Please design the output gear of a robot arm's elbow. Every gram here loads the shoulder, 1,120 mm away.

A steel pinion drives it: module 2, 20 teeth, 15 mm face, 80 mm between centres. Take y from the arm's centre plane. The pinion is centred at y = −76.5, and the arm's side begins at y = −86.

The gear sits on a 15.88 mm shaft. A 4.76 mm square key, standing 2.06 mm out of the shaft, runs from y = −81.8 on into the forearm's housing, whose side is at y = −25.4. The gear must turn that housing and stay put along the shaft.

Torque is 48 N m in work and 104 N m with the motor stalled. End switches in the side plate, 38 mm from the axis, sense a 6 x 3 mm magnet on the gear. The gears are greased but open. One gear.

An 80 mm centre distance at module 2 leaves 60 teeth for this gear, 124 mm over the tips. Stalled, the teeth carry 104 / 0.06 = 1,730 N, about 140 MPa at the root. That suits 7075-T6 aluminium, at a third of steel's weight.

The key decides the shape. At the shaft's surface the stall force is 104 / 0.00794 = 13,100 N. On a 15 mm face alone it would press 13,100 / (15 × 2.06) = 420 MPa into the keyway. So a 32 mm hub runs 43.6 mm on to the housing, which brings the pressure to about 120 MPa and fills the gap along the shaft. An M5 set screw over the key fixes it.

Six 22 mm holes lighten the web. Between two of them, on the 38 mm radius, a 3 mm deep pocket takes the magnet. The blank is turned and reamed, then hobbed and broached.

The part in build123d (millimetres):

```python
"""Elbow gear. It turns about z: z = 0 is the brief's y = -76.5, and +z points to the housing."""

import math
from build123d import *

def sin(degrees):
    return math.sin(math.radians(degrees))


def cos(degrees):
    return math.cos(math.radians(degrees))


def tan(degrees):
    return math.tan(math.radians(degrees))


def polar(radius, degrees, x=0.0, y=0.0):
    return x + radius * cos(degrees), y + radius * sin(degrees)


def ring_of(count, radius, first=0.0):
    return [polar(radius, first + k * 360 / count) for k in range(count)]


SIDES = (-1, 1)
Z = Vector(0, 0, 1)
PITCH = {3: 0.5, 4: 0.7, 5: 0.8, 6: 1.0, 8: 1.25}
CHAMFER = 0.5
MODULE = 2
FACE = 15
BACKLASH = 0.2
SHAFT_D = 15.88
KEY = 4.76
KEY_PROUD = 2.06
GEAR_HUB_D, GEAR_HUB_L = 32, 10
SLIDING = 0.03
REED_R = 38
ELBOW_TEETH = 60
ELBOW_GEAR_Y = -76.5
FORE_D = 50.8
features = []  # a record of each feature as it is made; the shape doesn't depend on it


def feature(kind, **sizes):
    features.append(dict(kind=kind, **sizes))


def rounded(corners, radius=0.0):
    """A face through corners (x, y) or (x, y, its own radius)."""
    spots = [Vector(c[0], c[1]) for c in corners]
    ends, edges = [], []
    for k, (corner, here) in enumerate(zip(corners, spots)):
        r = corner[2] if len(corner) > 2 else radius
        back, on = (spots[k - 1] - here).normalized(), (spots[(k + 1) % len(spots)] - here).normalized()
        half = back.get_angle(on) / 2
        ends.append((here + back * r / tan(half), here + on * r / tan(half)))
        if r:
            edges.append(Edge.make_three_point_arc(ends[-1][0], here + (back + on).normalized() * (r / sin(half) - r), ends[-1][1]))
    edges += [Edge.make_line(a[1], b[0]) for a, b in zip(ends, ends[1:] + ends[:1]) if (a[1] - b[0]).length > 1e-6]
    face = Face(Wire(edges))
    return face if face.normal_at().Z > 0 else -face


def drill(d, spots, depth, way=-Z, blind=False, tap=False, ream=False, sink=0, pitch=None, together=False):
    """Holes from the spots along way. A blind one ends in the drill's point, a tapped one three pitches past its thread.
    together: they are drilled and reamed through this piece and its mate at once."""
    pitch = pitch or (PITCH[d] if tap else 0)
    core = round((d - pitch) * 20) / 20 if tap else d
    deep = depth + 3 * pitch * blind
    section = [(0, 0), *([(sink / 2, 0), (d / 2, (sink - d) / 2)] if sink else [(d / 2, 0)]), (d / 2, depth)]
    section += [(core / 2, depth), (core / 2, deep)] if blind and tap else []
    section += [(0, deep + blind * core / 2 / tan(59))]
    tool = Solid.revolve(Plane.XZ * rounded(section), 360, Axis.Z)
    add([Plane(spot, z_dir=way) * tool for spot in spots], mode=Mode.SUBTRACT)
    feature("holes", d=d, core=core, spots=[Vector(s) for s in spots], way=way, depth=depth, deep=deep, blind=blind, pitch=pitch, ream=ream, sink=sink, together=together)


def drill_round(d, radius, z, angles, depth, **how):
    """Holes toward the Z axis."""
    for angle in angles:
        drill(d, [(*polar(radius, angle), z)], depth, -Vector(*polar(1, angle)), **how)


def on_top(spots, z):
    return [(x, y, z) for x, y in spots]


def stepped(start, steps, outward, sharp):
    """The line (r, z) of steps (diameter, up to z), with its outer corners chamfered."""
    line = []
    for k, (d, end) in enumerate(steps):
        begin = steps[k - 1][1] if k else start
        for z, other, way in ((begin, steps[k - 1][0] if k else None, 1), (end, steps[k + 1][0] if k + 1 < len(steps) else None, -1)):
            rise = 9 if other is None else (d - other) * outward / 2
            size = 0 if d in sharp or rise < 1 else CHAMFER
            line += [(d / 2 - outward * size, z), (d / 2, z + way * size)][::way] if size else [(d / 2, z)]
    return line


def turned(start, outside, bore=(), sharp=()):
    """A turned piece about Z: outside and bore are steps (diameter, up to z). A bore of diameter 0 is solid."""
    outer = stepped(start, outside, 1, sharp)
    inner = stepped(start, bore or [(0, outside[-1][1])], -1, (0, *sharp))
    revolve(Plane.XZ * rounded(outer + inner[::-1]), Axis.Z)
    feature("turned", outer=outer, inner=inner, outside=outside, bore=bore)


def keyway(bore, start, end, axis="Z", key=KEY, proud=KEY_PROUD):
    reach, width = bore / 2 + proud + 0.15, key + SLIDING
    with Locations((reach / 2, 0, (start + end) / 2) if axis == "Z" else (0, (start + end) / 2, reach / 2)):
        Box(*((reach, width, end - start) if axis == "Z" else (width, end - start, reach)), mode=Mode.SUBTRACT)
    feature("keyway", axis=axis, width=width, reach=reach, start=start, end=end)


def tip_d(count):
    return MODULE * (count + 2)


def teeth(count, start, face=FACE):
    """Involute spur teeth, 20 degrees; one stands on +x."""
    pitch, pressure = count * MODULE / 2, math.radians(20)
    base, root, out = pitch * math.cos(pressure), pitch - 1.25 * MODULE, pitch + MODULE + 0.3
    involute = lambda a: math.tan(a) - a
    half = lambda r: math.degrees(math.pi / 2 / count + BACKLASH / 2 / pitch - involute(pressure) + involute(math.acos(min(base / r, 1))))
    low = max(base, root + 0.7)
    flank = lambda s: [polar(r, s * half(r)) for r in (low, (2 * low + out) / 3, out)]
    foot = lambda s: polar(root, s * (half(low) - math.degrees(0.4 / root)))
    gap = Face(Wire([*(Edge.make_three_point_arc(*flank(s)) for s in SIDES), Edge.make_line(flank(1)[2], flank(-1)[2]),
                     *(Edge.make_line(flank(s)[0], foot(s)) for s in SIDES), Edge.make_line(foot(1), foot(-1))]))
    tool = Solid.extrude(gap, Z * face)
    add([Location((0, 0, start), (k + 0.5) * 360 / count) * tool for k in range(count)], mode=Mode.SUBTRACT)
    feature("teeth", count=count, start=start, end=start + face)


def hub_gear(count, bore=SHAFT_D, face=FACE, hub=GEAR_HUB_L):
    """A keyed spur gear, its teeth centred on z = 0."""
    end = face / 2 + hub
    turned(-face / 2, [(tip_d(count), face / 2), (GEAR_HUB_D, end)], [(bore, end)], sharp=(tip_d(count),))
    teeth(count, -face / 2, face)
    keyway(bore, -face / 2, end)


def key_screw(face=FACE, bore=SHAFT_D, hub_d=GEAR_HUB_D):
    """A set screw over a gear's key."""
    drill_round(5, hub_d / 2, (face + GEAR_HUB_L) / 2, [0], (hub_d - bore) / 2 + 1, tap=True)


with BuildPart() as gear:
    hub_gear(ELBOW_TEETH, hub=-ELBOW_GEAR_Y - FACE / 2 - FORE_D / 2)
    key_screw()
    drill(22, on_top(ring_of(6, REED_R, 30), -FACE / 2), FACE, Z)
    drill(6.1, [(REED_R, 0, -FACE / 2)], 3, Z, blind=True)  # for the magnet

result = gear.part
```
